The front of a robot's sensor head should look like one dark pane, yet three instruments have to work through it. Datum: centre of the pane's seat, seen from the front, x to the right and y up.

The seat is a rebate in a metal frame, 124 × 103 mm with R16.5 corners and 3 mm deep. The frame's opening behind it is 104 × 82 mm.

- Zoom camera: on its axis, at (0, −1), goes a coated clear glass, Ø38 × 3 mm, which the pane has to hold. Round the lens a foam sleeve, Ø42 inside and Ø48 outside, keeps out stray light; it is squeezed from 16 to 12 mm between the camera and the pane's back.
- Thermal camera: a germanium lens, Ø20, at (38, −10), comes up to the front face.
- Lamp: Ø22, with its own sealed lens, at (−38, −10), also up to the front face.

The pane should hide the frame's screws and lie flush. It sees dust, damp and wiping, but no load beyond the push of the foam. 120 a year.

Smoked acrylic, 3 mm thick, is as thick as the rebate is deep and hides what lies behind. It would also block the instruments: the thermal camera can't see through acrylic, and the smoke colour would dim camera and lamp. So each gets a hole of its own.

The camera's hole is Ø38.4, which leaves 0.2 mm round the clear glass for a bond line. The thermal lens and the lamp get Ø20.6 and Ø22.6, 0.3 mm clear all round; these gaps stay open, so damp can pass. The narrowest web between two holes is 8.5 mm.

The outline is 123.4 × 102.4 mm, 0.3 mm smaller than the rebate on each side. About 10 mm of it rests on the frame all round, enough for adhesive tape, so no screws show. A soft foam pushes with about 2 N (5 kPa on 4.2 cm²), which is under 0.6 kPa on the tape and little for an acrylic one. But a 3 mm rebate has no room for the tape, which is 0.2 mm thick: the pane would stand 0.2 mm proud. So the frame's designer is asked to cut the rebate 3.2 mm deep, which leaves 4.8 mm of the 8 mm frame behind it. The pane then lies flush, and its back stays 12 mm from the camera, as the foam needs. A laser cuts outline and holes in one pass without tooling.

CAD program (CadQuery, mm):

```python
"""Window. The origin is on the pane's back, 57 mm below the centre of its seat; x is to the right, y up and z out to the front."""

import cadquery as cq

HEAD_W = 135
HEAD_H = 114
HEAD_R = 22
WINDOW_RIM = 5.5
WINDOW_T = 3
SENSORS = {
    "Zoom camera": (90, 48, 60, (0, 0), 42, 56),
    "Thermal camera": (60, 26, 42, (-12, -38), 20, 47),
    "Lamp": (50, 26, 42, (-20, 38), 22, 47),
}
PORT_D = 38


def window_port(name):
    """Where a sensor looks through the window."""
    *_, centre, _, height = SENSORS[name]
    return -centre[1], height


# No instrument works through the smoked pane: lamp and germanium lens stand in holes of their own, and the zoom camera has a clear glass
inset = WINDOW_RIM + 0.3
window = (
    cq.Workplane("XY", origin=(0, HEAD_H / 2, 0))
    .box(HEAD_W - 2 * inset, HEAD_H - 2 * inset, WINDOW_T, centered=(True, True, False))
    .edges("|Z")
    .fillet(HEAD_R - inset)
    .faces(">Z")
    .workplane(origin=(0, 0, 0))
    .pushPoints([window_port("Thermal camera")])
    .hole(SENSORS["Thermal camera"][4] + 0.6)
    .pushPoints([window_port("Lamp")])
    .hole(SENSORS["Lamp"][4] + 0.6)
    .pushPoints([window_port("Zoom camera")])
    .hole(PORT_D + 0.4)
)

result = window
```
